The fast arbor of a dial indicator carries the long hand and turns once per millimetre. Heights are from the bridge's rear face, toward the dial.

- Jewels with 1 mm bores: the rear one from 0 to 1.2, the front one from 5.3 to 6.5.
- Two 70-tooth gears mesh with it from opposite sides at 11 mm centres, each from 2.6 to 3.1. Module 0.3, 25 degrees, profile shift −1.95, tip diameter 20.18 mm.
- Ratio exactly 10 to 1.
- The hand's hub has a 0.97 mm bore that grips from 10.15 to 10.85, and ends at 11.9. It is pressed on with about 55 N, the rear end supported.
- The crystal is at 12.6.
- End play about 0.1 mm; torque in use below 0.03 N mm.
- 200,000 a year.

Ten to one from 70 teeth means 7 teeth. So few would be undercut at the root, and a profile shift of +0.35 nearly avoids it (0.375 would do so fully). The tips are 2.8 mm across, which leaves 0.06 mm to the gears' roots.

Stainless 420 is turned, hobbed, hardened, and ground on the pivots. For the hob to run out, nothing beside the teeth may stand above their root circle of 1.56 mm, so the necks are 1.5 mm. The toothed face is 1.3 mm long, 0.4 mm more than the gears on each side, which covers end play and scatter in height.

The pivots are 0.99 mm, with 0.01 mm of play in the jewels, and each shoulder stands 0.05 mm off its jewel. The front pivot runs on at one diameter to 12 mm, through the hub. Pressing the hub on puts 55 / 0.77 = 71 MPa on it, which hardened steel takes easily.

The model, in CadQuery:

```python
"""Centre pinion. The bridge's rear face is at z = 3, so z is the brief's height plus 3 mm."""

from math import acos, cos, degrees, pi, radians, sin, tan
import cadquery as cq

FINE_RUN = 0.01
END_PLAY = 0.05
PLATE_Z = 8.5
BACKLASH = 0.015
MODULE = 0.3
CENTRE_PINION_CUT = (7, 25, 0.35, 2.8)
PLATE_T = 1
BRIDGE_Z = 3
JEWEL_BORE = 1
JEWEL_RIM_T = 0.2
PINION_NECK = 1.5
PINION_OVER = 0.4
GEAR_Z = 5.6
GEAR_T = 0.5
HAND_T = 0.25
LONG_Z = 14.1
HUB_T = 0.55


def polar(r, angle):
    return r * cos(radians(angle)), r * sin(radians(angle))


def turned(outline):
    """A body of revolution about z, from its half section as (radius, z)."""
    return cq.Workplane("XZ").polyline(outline).close().revolve(360, (0, 0), (0, 1))


def stepped(start, steps, tip=0.1):
    """The half section of a shaft from z = start: each step is (diameter, z of its end). Both ends are chamfered."""
    side, z = [], start
    for d, end in steps:
        side += [(d / 2, z), (d / 2, end)]
        z = end
    first, last = side[0][0], side[-1][0]
    return [(0, start), (first - tip, start), (first, start + tip), *side[1:-1], (last, z - tip), (last - tip, z), (0, z)]


def toothed(teeth, pressure, shift, tip_d, z):
    """The closed outline of an involute spur gear at height z, a tooth on +x."""
    pitch, alpha = MODULE * teeth / 2, radians(pressure)
    base, tip, root = pitch * cos(alpha), tip_d / 2, pitch - MODULE * (1.25 - shift)

    def half(r):
        roll = acos(min(base / r, 1))
        return degrees((pi / 2 + 2 * shift * tan(alpha) - BACKLASH / MODULE) / teeth + tan(alpha) - alpha - tan(roll) + roll)

    middle = (base + tip) / 2
    profile = cq.Workplane("XY", origin=(0, 0, z))
    for k in range(teeth):
        a = k * 360 / teeth
        start = polar(root, a - half(root))
        profile = profile.lineTo(*start) if k else profile.moveTo(*start)
        profile = (
            profile.lineTo(*polar(base, a - half(base)))
            .threePointArc(polar(middle, a - half(middle)), polar(tip, a - half(tip)))
            .lineTo(*polar(tip, a + half(tip)))
            .threePointArc(polar(middle, a + half(middle)), polar(base, a + half(base)))
            .lineTo(*polar(root, a + half(root)))
        )
    return profile.close()


PIVOT = JEWEL_BORE - FINE_RUN
STAND_OFF = JEWEL_RIM_T + END_PLAY
REAR_SHOULDER, FRONT_SHOULDER = BRIDGE_Z + PLATE_T + STAND_OFF, PLATE_Z - STAND_OFF
CENTRE_PINION_FACE = (GEAR_Z - PINION_OVER, GEAR_Z + GEAR_T + PINION_OVER)
CENTRE_PINION = stepped(BRIDGE_Z, [(PIVOT, REAR_SHOULDER), (PINION_NECK, FRONT_SHOULDER),
                                   (PIVOT, LONG_Z + HAND_T + HUB_T + 0.1)])
face = CENTRE_PINION_FACE
teeth = toothed(*CENTRE_PINION_CUT, z=face[0]).extrude(face[1] - face[0])

result = turned(CENTRE_PINION).union(teeth)
```
